- A 16 kg single-cylinder engine stands on a 3 mm steel mower deck and shakes it at 23 and 47 Hz. Two cross ribs, 6 × 30 mm on edge, already run before and behind the engine. This part joins them at each side of it.
- Datum: the crankshaft's axis at the deck's upper face.
- The ribs' facing sides are 117 mm before and behind.
- The engine's foot has a 113 mm radius, and its oil filler reaches 118 mm out.
- The fuel tank hangs 36 mm above the deck.
- Rain and clippings collect on the deck and must not be trapped.
- Yearly need: 1,000.

With this part the ribs become a closed frame round the engine's foot, and the sheet inside it can no longer flap between them. It is a flat bar on edge, laser-cut from 6 mm S235 like the ribs.

It is 234 mm long, the full distance between the ribs, so both ends can be welded. The height is 30 mm, level with the ribs and 6 below the fuel tank. On edge it has a second moment of 6 × 30³ / 12 = 13,500 mm⁴; a 100 mm wide strip of the deck alone has 225.

A closed frame would hold water and clippings. Both lower corners are therefore cut out, 40 mm long and 15 mm high, so that water runs out at each end and clippings can be rinsed out.

Corners merely cut off by 8 mm would drain the water only. Each drain would be a triangle of 8 × 8 / 2 = 32 mm², less the weld at the rib's foot, and clippings would pile up in the frame's corners and plug it. The opening has 40 × 15 = 600 mm², less that weld and the rounding of its inner corner, which keeps the engine's shaking from starting a crack there.

The 15 mm left above each opening is still welded to the rib, and has 6 × 15³ / 12 = 1,690 mm⁴, 7.5 times the strip of deck. Between the openings the bar keeps its full height, and 234 − 2 × 40 = 154 mm of its foot is welded to the deck.

The model, in CadQuery:

```python
"""Deck brace. It joins the ribs beside the engine; water and clippings get out under its corners.

It is drawn about y = 0, and stands with its middle 124 to each side of the crankshaft's axis; x and z are from the datum."""

import cadquery as cq

CRANK_T = 6
DECK_RIB_AT = 120
DECK_RIB_H = 30
OPENING_L, OPENING_H, OPENING_R = 40, 15, 8  # at each lower corner; the radius guards against cracks

end = DECK_RIB_AT - CRANK_T / 2
half = [(end - OPENING_L, 0), (end - OPENING_L, OPENING_H), (end, OPENING_H), (end, DECK_RIB_H)]
brace = (
    cq.Workplane("XZ")
    .polyline(half + [(-x, z) for x, z in half[::-1]])
    .close()
    .extrude(CRANK_T / 2, both=True)
)

# the inner corner of each opening
inner = end - OPENING_L + 1
brace = (
    brace.edges("|Y")
    .edges(cq.selectors.BoxSelector((-inner, -CRANK_T, OPENING_H - 1), (inner, CRANK_T, OPENING_H + 1)))
    .fillet(OPENING_R)
)

result = brace
```
